Design the member that carries the bending in one half of a plastic pipe beam.

- Datum: the beam's middle, x outward.
- Inner end: a steel collar with a round seat, 16.1 mm across, from its floor at x = 9 to its mouth at x = 25.
- Around it: a plastic pipe with a 16.25 mm bore, from x = 26 to x = 157.
- Crossing it: a vertical 5 mm rod at x = 133, which slides in a 6.5 mm hole in the plastic pipe and should touch nothing else.
- Load: the beam is pulled up at its middle with 290 N and held at x = 183, so each half carries 145 N. It lasts for weeks. A jam in opening pushes it down with 470 N for a moment.
- Wet, silty surroundings, 0 to 50 °C.
- Quantity: 6,000 a year.

At the collar's mouth the moment is 145 N × 158 mm = 22.9 N m. It lasts for weeks, so the material must not creep, and it sits in the wet. Stainless 304 tube, 16 × 1.5, answers both: its section modulus is 227 mm³, so the stress is 101 MPa, about half of yield. A jam brings it to 164 MPa, still below yield.

The tube fills the seat and bore that it is given. It is sawn to 148 mm, from the seat's floor to the end of the plastic pipe, so the pipe is backed along its whole length.

The rod needs a way through. A 7.5 mm cross hole, 124 mm from the inner end, stands 0.5 mm back all round from the plastic's 6.5 mm hole, so the rod runs on plastic alone. The hole cuts the most stressed fibres, but the moment there is only 7.3 N m, or about 75 MPa on what is left. Drilling in a jig sets its place.

CAD program (FreeCAD, mm):

```python
"""Stiffener arm. It lies along z, from its inner end at z = 0, which is x = 9 from the beam's middle; y is vertical in the beam."""

import FreeCAD as App
import Part
from FreeCAD import Vector

WIDTH = 395
TEE_D = 29
TEE_ARM = 43
TEE_IN = 17  # the plastic pipe is cemented so deep into a tee at each of its ends
PIPE_END = TEE_ARM - TEE_IN  # from the tee's middle
SPAN = WIDTH - TEE_D
BOTTOM_L = SPAN - 2 * PIPE_END
COLLAR_L = 50
ARM_D = 16
ARM_WALL = 1.5
ARM_IN = 16
ARM_HOLE = 7.5
ARM_X = COLLAR_L / 2 - ARM_IN
ARM_L = BOTTOM_L / 2 - ARM_X
ROD_X = 133


def pipe(d, wall, length):
    tube = Part.makeCylinder(d / 2, length)
    return tube.cut(Part.makeCylinder(d / 2 - wall, length))


def cross_hole(d, z, length=60):
    """A hole through the axis, along y."""
    return Part.makeCylinder(d / 2, length, Vector(0, -length / 2, z), Vector(0, 1, 0))


arm = pipe(ARM_D, ARM_WALL, ARM_L)
arm = arm.cut(cross_hole(ARM_HOLE, ROD_X - ARM_X))

result = arm
Part.show(result)
```
